Design the hook of a hand latch that holds a pool robot's tray to its shell. It hangs on a 4 mm pin in a lever and is drawn down over a keeper. Distances are up, in and out from that pin's axis, with the latch shut.

- Lever: leaves a slot 22.6 mm wide, up to a height of 22. Above that, 40 mm is free.
- The lever's own 4 mm pivot pin crosses 17.5 mm above; the hook must pass outside it.
- The shell's face is 5.2 mm out.
- Keeper: an upturned lip, 4.2 mm thick, its outer face 1 mm in and its crest 34.75 mm up. Behind it is a trough 6 mm wide and almost 5 mm deep.
- Pull: 100 N, with the robot lifted full of water.
- It swings 120° on its pin, in chlorinated water and sand, and gets forced by customers.
- 6,000 a year.

The pivot pin and the shell's face leave just over 3 mm for the tongue, so it is 2.8 mm thick, set outside the pin. It is 22 mm wide to run in the lever's slot. Above the lever the head widens to 38 mm. Its draft lifts the bearing face by 0.2 mm toward each end, so the pull comes mainly on the middle of the keeper.

The tongue stands outside the line of pull and bends. Where it meets the head, 100 N x 5.7 mm on about 22 x 2.6 mm gives 23 MPa, plus 2 MPa of tension. Acetal carries that with more than twice in hand, and it turns on a steel pin without grease.

The head reaches over the lip, bears at 35 mm and hangs 2.5 mm down behind it, so the hook can't slip off while it is under load.

The mould parts on the middle plane. The claw and the pin's hole then both lie in the direction of draw, and no slide is needed. The hole widens from 4.1 mm in the middle to 4.4 mm at its ends.

The part in FreeCAD (millimetres):

```python
"""Latch hook, shut: x points out and z up. The pin's axis runs along y at x = 225, z = 99."""

import FreeCAD as App
import Part
from FreeCAD import Vector
from math import hypot, radians, tan

HOOK_PIVOT = (225, 99)
PIN_D = 4
LATCH_FACE = 230
LATCH_HALF = 19
TONGUE_HALF = 11
LEVER_TOP = 121
HOOK_TOP = 137.5
KEEPER_X = 221.5
KEEPER_Z = 134


def outline(points, y=0, inset=0):
    """A closed wire in the xz plane at y, from counterclockwise (x, z) points, its sides moved in by inset."""
    normals = []
    for (x0, z0), (x1, z1) in zip(points, points[1:] + points[:1]):
        length = hypot(x1 - x0, z1 - z0)
        normals.append(((z0 - z1) / length, (x1 - x0) / length))
    corners = []
    for i, (px, pz) in enumerate(points):
        (ax, az), (bx, bz) = normals[i - 1], normals[i]
        scale = inset / (1 + ax * bx + az * bz)
        corners.append(Vector(px + scale * (ax + bx), y, pz + scale * (az + bz)))
    return Part.makePolygon(corners + corners[:1])


def post(at, d, y0, y1, draft=0):
    """Round bosses or holes, d across at y0 and narrowing toward y1."""
    height = abs(y1 - y0)
    base = Vector(at[0], y0, at[1])
    direction = Vector(0, 1 if y1 > y0 else -1, 0)
    return Part.makeCone(d / 2, d / 2 - height * tan(radians(draft)), height, base, direction)


def drafted_both_ways(points, half, draft=0.6):
    """A profile in the xz plane, drawn to each side with draft."""
    inset = half * tan(radians(draft))
    sections = [outline(points, -half, inset), outline(points), outline(points, half, inset)]
    return Part.makeLoft(sections, True, True)


(x, z), k = HOOK_PIVOT, KEEPER_X
inner, head = LATCH_FACE - 2.8, LEVER_TOP + 2
tongue = [(LATCH_FACE, head + 2), (inner, head + 2), (inner, z + 5.5), (x - 1.8, z + 4.3), (x - 4.3, z + 1.8),
          (x - 4.3, z - 1.8), (x - 1.8, z - 4.3), (x + 2.5, z - 5), (x + 2.5, z - 7.5), (LATCH_FACE, z - 7.5)]
hook = drafted_both_ways(tongue, TONGUE_HALF, 1)
claw = [(LATCH_FACE, head), (LATCH_FACE, HOOK_TOP - 2.5), (LATCH_FACE - 2.5, HOOK_TOP), (k - 3.2, HOOK_TOP),
        (k - 5.2, HOOK_TOP - 2), (k - 5.2, KEEPER_Z - 2.5), (k - 2.3, KEEPER_Z - 2.5), (k - 0.9, KEEPER_Z),
        (inner - 1.5, KEEPER_Z), (inner, KEEPER_Z - 1.5), (inner, head)]
hook = hook.fuse(drafted_both_ways(claw, LATCH_HALF))
for s in (-1, 1):
    hook = hook.cut(post(HOOK_PIVOT, PIN_D + 0.4, s * TONGUE_HALF, 0, 0.7))

result = hook
Part.show(result)
```
